This cover closes one end of a robot's body against dust and rain. x runs from the body's middle toward this end, y across, z up from the ground.

- **Side covers:** their edges run through (380, ±295, 765), (435, ±330, 743), (545, ±380, 610) and down to z = 480.
- **Deck:** underside at z = 765, frame 7 mm below it. Countersunk M5 screws come down at x = 354, y = ±70. Spacers of 12 mm stand in that gap at x = 354, y = ±186 and ±272. The cover slides in past them.
- **Floor:** underside at z = 482, corners at (645, ±179) and (542, ±375), with a foam edge that wants a 3 mm gap. M5 nuts at x = 637, y = ±130.
- **Antenna pods:** two, on the upper slope at x = 409, y = ±200. Each has two M4 screws from inside, 140 mm apart, and a thin cable.

Nothing may pass x = 700. Ten a year.

Ten a year, and every surface can be flat: I fold it from one 2 mm sheet of 5052-H32, which takes a 2 mm inside radius. It is laser cut first and powder coated last, before its foam and sealant go in.

The main slope falls from the upper edge to a nose at x = 650, which leaves 3 mm round the floor for its foam. From that slope fold the upper band, the nose and two triangular corners; each corner carries a wall down to the floor. Free edges stand back 1.4 mm, so neighbours don't touch; foam cord goes behind the seams. The folds leave a hole about 4 mm wide at each end of the nose's top edge, above the cord, which would let in dust and rain. After coating, with the cord in place, I fill both holes from inside with polyurethane sealant, down onto the cord.

A 40 mm lip slides in under the deck. Four open notches, 16 mm wide, let it pass the 12 mm spacers, and two clinch nuts take the deck's screws. The bottom lip goes under the floor, with two 5.5 mm holes. Each pod gets two 4.5 mm holes and a 12 mm cable hole.

The model, in FreeCAD:

```python
"""Far end cover, drawn at the -x end: a half turn about z brings it to the brief's x."""

import math

import FreeCAD as App
import Part
from FreeCAD import Vector

CLEAR = {3: 3.4, 4: 4.5, 5: 5.5, 6: 6.6, 8: 9.0, 10: 11.0}  # ISO 273, medium
CLINCH = {4: 5.4, 5: 6.4}
BOTTOM_Z, CREASE_Z, BAND_Z, TOP_Z = 480, 610, 743, 765
TOP_X, TOP_Y, BAND_X, BAND_Y = 380, 295, 435, 330
CORNER_X, SIDE_Y, NOSE_X, NOSE_Y = 545, 380, 650, 180
COVER_T, SEAM, TOP_LIP, BOTTOM_LIP = 2, 1.4, 40, 21
LIP_SCREW = 13  # in from the skirt
NOSE_SCREWS_Y = (-130, 130)
END_SCREWS_Y = (-70, 70)
DECK_SPACER_D = 12
HANDLE_X = 354
HANDLE_Y = 229
HANDLE_PITCH = 86
POD_X = 409
POD_Y = 200
POD_SCREW_Y = 70
FLOOR_Z = BOTTOM_Z + COVER_T
DOWN = Vector(0, 0, -1)


def block(length, width, z0, z1, at, radius):
    box = Part.makeBox(length, width, z1 - z0, Vector(at[0] - length / 2, at[1] - width / 2, z0))
    upright = [e for e in box.Edges if abs(e.Vertexes[0].Z - e.Vertexes[1].Z) > 1e-6]
    return box.makeFillet(radius, upright)


def drill(shape, places, d, depth, down=DOWN):
    """Holes that go down from each place."""
    return shape.cut([Part.makeCylinder(d / 2, depth, at, down) for at in places])


def polygon_face(points):
    return Part.Face(Part.makePolygon(points + points[:1]))


def facet_normal(points):
    """The normal of a facet whose corners run anticlockwise as seen from outside."""
    normal = Vector()
    for a, b in zip(points, points[1:] + points[:1]):
        normal += a.cross(b)
    return normal.normalize()


def fold(facets, thickness, radius, seam=0.0):
    """Folded sheet from its outer facets, each (corners, parent). A facet's first edge is its bend; free edges stand back by seam."""
    points = [[Vector(*c) for c in corners] for corners, _ in facets]
    normals = [facet_normal(p) for p in points]
    backs, hinges = [[seam] * len(p) for p in points], []
    for child, (_, parent) in enumerate(facets):
        if parent is None:
            continue
        a, b = points[child][:2]
        middle = (a + b) * 0.5
        rim = list(zip(points[parent], points[parent][1:] + points[parent][:1]))
        side = next(k for k, (p, q) in enumerate(rim) if abs((middle - p).Length + (middle - q).Length - (q - p).Length) < 1e-6)
        angle = normals[parent].getAngle(normals[child])
        convex = normals[child].cross(b - a).dot(normals[parent]) < 0
        outer = radius + thickness if convex else -radius
        backs[child][0] = backs[parent][side] = abs(outer) * math.tan(angle / 2)
        hinges.append((child, parent, side, angle, outer))
    flats, pieces = [], []
    for p, normal, back in zip(points, normals, backs):
        ways = [(b - a).normalize() for a, b in zip(p, p[1:] + p[:1])]
        inward = [normal.cross(w) for w in ways]
        flats.append([p[k] + inward[k] * back[k] + ways[k] * ((back[k - 1] - back[k] * inward[k].dot(inward[k - 1])) / ways[k].dot(inward[k - 1])) for k in range(len(p))])
        pieces.append(polygon_face(flats[-1]).extrude(normal * -thickness))
    for child, parent, side, angle, outer in hinges:
        normal, start = normals[child], flats[child][0]
        along = (points[child][1] - points[child][0]).normalize()
        corners = flats[child][:2] + [flats[parent][side], flats[parent][(side + 1) % len(flats[parent])]]
        ends = sorted((q - start).dot(along) for q in corners)
        a, b, down = start + along * ends[1], start + along * ends[2], normal * -thickness
        section = polygon_face([a, b, b + down, a + down])
        pieces.append(section.revolve(a - normal * outer, normal.cross(normals[parent]), math.degrees(angle)))
    return pieces[0].multiFuse(pieces[1:]).removeSplitter()


def nose_screws(z):
    return [Vector(LIP_SCREW - NOSE_X, y, z) for y in NOSE_SCREWS_Y]


def handle_screws(z):
    return [Vector(-HANDLE_X, side * (HANDLE_Y + k * HANDLE_PITCH / 2), z) for side in (-1, 1) for k in (-1, 1)]


def end_screws(z):
    return [Vector(-HANDLE_X, y, z) for y in END_SCREWS_Y]


END_BAND = App.Placement(
    Vector(-POD_X, 0, TOP_Z - (TOP_Z - BAND_Z) * (POD_X - TOP_X) / (BAND_X - TOP_X)),
    App.Rotation(Vector(0, 0, 1), Vector(BAND_Z - TOP_Z, 0, BAND_X - TOP_X)),
)


def corner_facet(side):
    return [(-NOSE_X, side * NOSE_Y, CREASE_Z), (-BAND_X, side * BAND_Y, BAND_Z), (-CORNER_X, side * SIDE_Y, CREASE_Z)]


def pod_screws():
    return [END_BAND.multVec(Vector(0, side * POD_Y + k * POD_SCREW_Y, 0)) for side in (-1, 1) for k in (-1, 1)]


def end_cover():
    x, lip_x, lip_y = -NOSE_X, TOP_LIP - TOP_X, TOP_Y - 4
    facets = [
        ([(-BAND_X, -BAND_Y, BAND_Z), (-BAND_X, BAND_Y, BAND_Z), (x, NOSE_Y, CREASE_Z), (x, -NOSE_Y, CREASE_Z)], None),
        ([(-BAND_X, BAND_Y, BAND_Z), (-BAND_X, -BAND_Y, BAND_Z), (-TOP_X, -TOP_Y, TOP_Z), (-TOP_X, TOP_Y, TOP_Z)], 0),
        ([(-TOP_X, lip_y, TOP_Z), (-TOP_X, -lip_y, TOP_Z), (lip_x, -lip_y, TOP_Z), (lip_x, lip_y, TOP_Z)], 1),
        ([(x, -NOSE_Y, CREASE_Z), (x, NOSE_Y, CREASE_Z), (x, NOSE_Y, BOTTOM_Z), (x, -NOSE_Y, BOTTOM_Z)], 0),
        ([(x, 8 - NOSE_Y, BOTTOM_Z), (x, NOSE_Y - 8, BOTTOM_Z), (x + BOTTOM_LIP, NOSE_Y - 8, BOTTOM_Z), (x + BOTTOM_LIP, 8 - NOSE_Y, BOTTOM_Z)], 3),
    ]
    for side in (1, -1):
        nose, apex, corner = corner_facet(side)
        facets.append(([nose, apex, corner] if side > 0 else [apex, nose, corner], 0))
        a, b = (nose, corner)[::side]
        facets.append(([a, b, (*b[:2], BOTTOM_Z), (*a[:2], BOTTOM_Z)], len(facets) - 1))
    cover = fold(facets, COVER_T, COVER_T, SEAM)  # the holes at the ends of the nose's top edge are filled with sealant after coating
    for at in handle_screws(0):  # notches, which pass the deck's spacers
        cover = cover.cut(block(44, DECK_SPACER_D + 4, TOP_Z - COVER_T, TOP_Z, (at.x + 14, at.y), 3))
    cover = drill(cover, end_screws(TOP_Z), CLINCH[5], COVER_T)
    return drill(cover, nose_screws(FLOOR_Z), CLEAR[5], COVER_T)


band_down = END_BAND.Rotation.multVec(DOWN)
part = end_cover()
part = drill(part, pod_screws(), CLEAR[4], COVER_T, band_down)
part = drill(part, [END_BAND.multVec(Vector(0, side * POD_Y, 0)) for side in (-1, 1)], 12, COVER_T, band_down)  # cable way

result = part
Part.show(result)
```
